- The part seats a robot's lift gearmotor on the chassis and holds it square to the rod it pulls.
- Datum: x and y from the robot's centre (y rearward), z from the base plate's top, in mm.
- Gearmotor foot: x −41 to 79, y 126 to 266, sole at z 11. Six M10 screws at x −26, 19 and 64, y 136 and 256.
- Chassis: a cross member's rear face at y 120; a lengthwise rib's inner face at x 140. The battery begins at y 272.
- The crank disc, x 99 to 115, comes down to z 13.7. The rod's eye, x 120 to 130, dips to z 7.7 between y 174 and 218.
- Load: the rod pulls forward at x 125, z 64, with 5.6 kN, and 8.5 kN at the motor's current limit.
- Needed: 1,000 a year.

The sole must lie 11 mm above the base, and the crank leaves 13.7 mm. A 12 mm plate fits, with a 1 mm recess milled for the foot. S355 suits, because the plate is welded to the base, cross member and rib, and carries the motor's pull into them.

The blank is laser-cut, 220 × 150 mm. The recess is milled after welding, so distortion doesn't tilt the gearmotor. It is 140.2 mm wide for the 140 mm foot and locates it along the pull. It runs 11 mm past the foot at both ends, so its corner radii stay clear.

The pull tips the foot with 8,500 × 53 / 120 = 3.75 kN on the three rear screws. Their threads are 11 mm long, a little over one diameter. The pull also acts 106 mm beside the screws' middle and twists the foot with 8.5 × 106 = 900 N m. With the pull itself, that puts 3.3 kN sideways on each of the two screws at x 64. A fully tightened M10 of class 8.8 clamps with about 27 kN and holds 4 kN at a friction of 0.15, so the screws need their full torque.

A notch from x 115, y 164 to 228, lets the rod's eye dip. Three 9 mm holes hold the seat in the welding jig and on the mill's fixture.

The model, in FreeCAD:

```python
"""Lift seat. Welded to the rear cross member and the seat rib, which take the connecting rod's moment into the rails."""

import FreeCAD as App
import Part
from FreeCAD import Vector

SIDES = (-1, 1)  # front, rear
RAIL_X = 140
RAIL_REAR = 105
CROSS_REAR_T = 15
CROSS_BACK = RAIL_REAR + CROSS_REAR_T
CRANK_Y = 196
CRANK_X = 99
FOOT_W = 140
FOOT_SPAN = (-140, -20)
SEAT_T, SEAT_RECESS, SEAT_X, SEAT_Y = 12, 1, (-80, RAIL_X), (CROSS_BACK, 270)
SEAT_HOLES = [(-62, CRANK_Y), (104, CRANK_Y - 50), (104, CRANK_Y + 50)]  # through seat and base, for the welding jig and the mill's fixture
FOOT_SCREWS = [(CRANK_X + x, CRANK_Y + s * 60) for x in (-125, -80, -35) for s in SIDES]
CLEAR = {3: 3.4, 4: 4.5, 5: 5.5, 6: 6.6, 8: 9, 10: 11}


def rounded_box(x, y, length, width, radius, z=-1):
    """A cutter centred on (x, y), with rounded upright edges, from z to above the seat."""
    box = Part.makeBox(length, width, SEAT_T + 1 - z, Vector(x - length / 2, y - width / 2, z))
    upright = [e for e in box.Edges if abs(e.Vertexes[0].Z - e.Vertexes[1].Z) > 0.01]
    return box.makeFillet(radius, upright)


def holes(spots, d):
    """Cutters for holes through the seat."""
    return [Part.makeCylinder(d / 2, SEAT_T + 2, Vector(x, y, -1)) for x, y in spots]


RECESS_X, RECESS_W, RECESS_R = (CRANK_X + FOOT_SPAN[0] - 11, CRANK_X + FOOT_SPAN[1] + 11), FOOT_W + 0.2, 11
milled = True

seat = Part.makeBox(SEAT_X[1] - SEAT_X[0], SEAT_Y[1] - SEAT_Y[0], SEAT_T, Vector(SEAT_X[0], SEAT_Y[0], 0))
corner = Vector(SEAT_X[0], SEAT_Y[1], SEAT_T / 2)
seat = seat.makeFillet(15, [e for e in seat.Edges if e.CenterOfMass.distanceToPoint(corner) < 0.01])

seat = seat.cut(rounded_box(sum(RECESS_X) / 2, CRANK_Y, 88, 84, 12))
seat = seat.cut(rounded_box(SEAT_X[1], CRANK_Y, 50, 64, 10))  # the rod's big eye dips in here
seat = seat.cut(holes(SEAT_HOLES, CLEAR[8]))
if milled:
    seat = seat.cut(rounded_box(sum(RECESS_X) / 2, CRANK_Y, RECESS_X[1] - RECESS_X[0], RECESS_W, RECESS_R, SEAT_T - SEAT_RECESS))
    seat = seat.cut(holes(FOOT_SCREWS, 10))

result = seat
Part.show(result)
```
